Heights are from the tops of two spacers, on the axis of a turntable in an arm prosthesis.

- Job: house two flexible circuits that cross the turntable as a clock spring of two loose turns, and carry a circuit board.
- Circuits: 3.5 mm wide and 0.15 mm thick, with tails up to 5.5 mm wide.
- Hub inside the coil: radius 7 mm, top at +1.9. Its flange has a radius of 12.5 mm and its top at -1.7. It turns 80° each way from the middle, and this piece must keep it from lifting out of a slot, in which it stands 2.2 mm deep.
- Spacers: hexagons of 5 mm across flats, tapped M3, 21 mm either side of the axis.
- Board: underside at +4, with a 7.5 mm hole on the axis, where the tails come up.
- Enclosed in the arm, hardly loaded.
- 120 a year.

The coil has to breathe as the hub turns, so the cup's inner radius is the size that matters. At 11.3 mm the coil is about 108 mm long and spans 688° in mid range. Lying flat on the wall, at a radius of 11 mm, it would span about 563°. It can therefore unwind some 120° before it jams against the wall and kinks. Wound tight on the hub, at a radius of about 7.4 mm, it would span about 836°, so it can wind up nearly 150° before it pulls. It needs 80° each way.

Printed PA12 gives the thin wall, the ears and the circuits' way out in one piece. The wall is 1.2 mm thick and the roof 1.6 mm. The rim clears the hub's flange by 0.5 mm, and the roof clears the hub's top by the same, so the hub cannot leave its slot.

The circuits rise through a slot at the wall and run to the board's hole in a channel 6 mm wide and 0.8 mm deep, under the board. Each ear has a recess of 6.1 mm that drops over its spacer and centres the cup. The board's two screws hold everything.

CAD program (FreeCAD, mm):

```python
"""Flex cup. The spacers' tops, from which the brief gives heights, are at z = 59."""

import FreeCAD as App
import Part
from FreeCAD import Vector

CLEAR = {2: 2.4, 2.5: 2.9, 3: 3.4, 4: 4.5}  # ISO 273 medium
DECK_Z = 45
SPACER_X = 21
SPACER_H = 14
COIL_EXIT = 180
COIL_CUP = (11.3, 12.5)
COIL_ROOM = (57.3, 61.4)
COIL_GAP = 0.5
SPACER_TOP, BOARD_Z, CUP_EAR_W, SPACER_SEAT_D, CUP_CHANNEL, CUP_SLOT, CUP_LEAD_IN = DECK_Z + SPACER_H, 63, 9, 6.1, (6, 0.8), 2.3, 0.4  # the channel: width, depth
FLEX_HOLE = 7.5


def rod(d, z0, z1):
    return Part.makeCylinder(d / 2, z1 - z0, Vector(0, 0, z0))


# Its ears sit on the spacers and carry the elbow board
rim = COIL_ROOM[0] + COIL_GAP
r = CUP_EAR_W / 2
a = Vector(-SPACER_X, -r, rim)
b = Vector(SPACER_X, -r, rim)
c = Vector(SPACER_X, r, rim)
d = Vector(-SPACER_X, r, rim)
outline = Part.Wire([
    Part.LineSegment(a, b).toShape(),
    Part.Arc(b, Vector(SPACER_X + r, 0, rim), c).toShape(),
    Part.LineSegment(c, d).toShape(),
    Part.Arc(d, Vector(-SPACER_X - r, 0, rim), a).toShape(),
])
ears = Part.Face(outline).extrude(Vector(0, 0, BOARD_Z - rim))
cup = rod(2 * COIL_CUP[1], rim, BOARD_Z).fuse(ears).removeSplitter()
cup = cup.cut(rod(2 * COIL_CUP[0], rim, COIL_ROOM[1]))

sink_r = SPACER_SEAT_D / 2 + CUP_LEAD_IN
for way in (-1, 1):
    at = Vector(way * SPACER_X, 0, rim)
    # The 90 degree countersink runs to its point, past the seat
    cup = cup.cut(Part.makeCone(sink_r, 0, sink_r, at))
    cup = cup.cut(Part.makeCylinder(SPACER_SEAT_D / 2, SPACER_TOP - rim, at))
    cup = cup.cut(Part.makeCylinder(CLEAR[3] / 2, BOARD_Z - rim + 1, at))

for length, depth in (
    (COIL_CUP[0] + FLEX_HOLE / 2, CUP_CHANNEL[1]),
    (CUP_SLOT, BOARD_Z - COIL_ROOM[1]),
):
    corner = Vector(COIL_CUP[0] - length, -CUP_CHANNEL[0] / 2, BOARD_Z - depth)
    box = Part.makeBox(length, CUP_CHANNEL[0], depth, corner)
    box.rotate(Vector(0, 0, 0), Vector(0, 0, 1), COIL_EXIT)
    cup = cup.cut(box)

result = cup.removeSplitter()
Part.show(result)
```
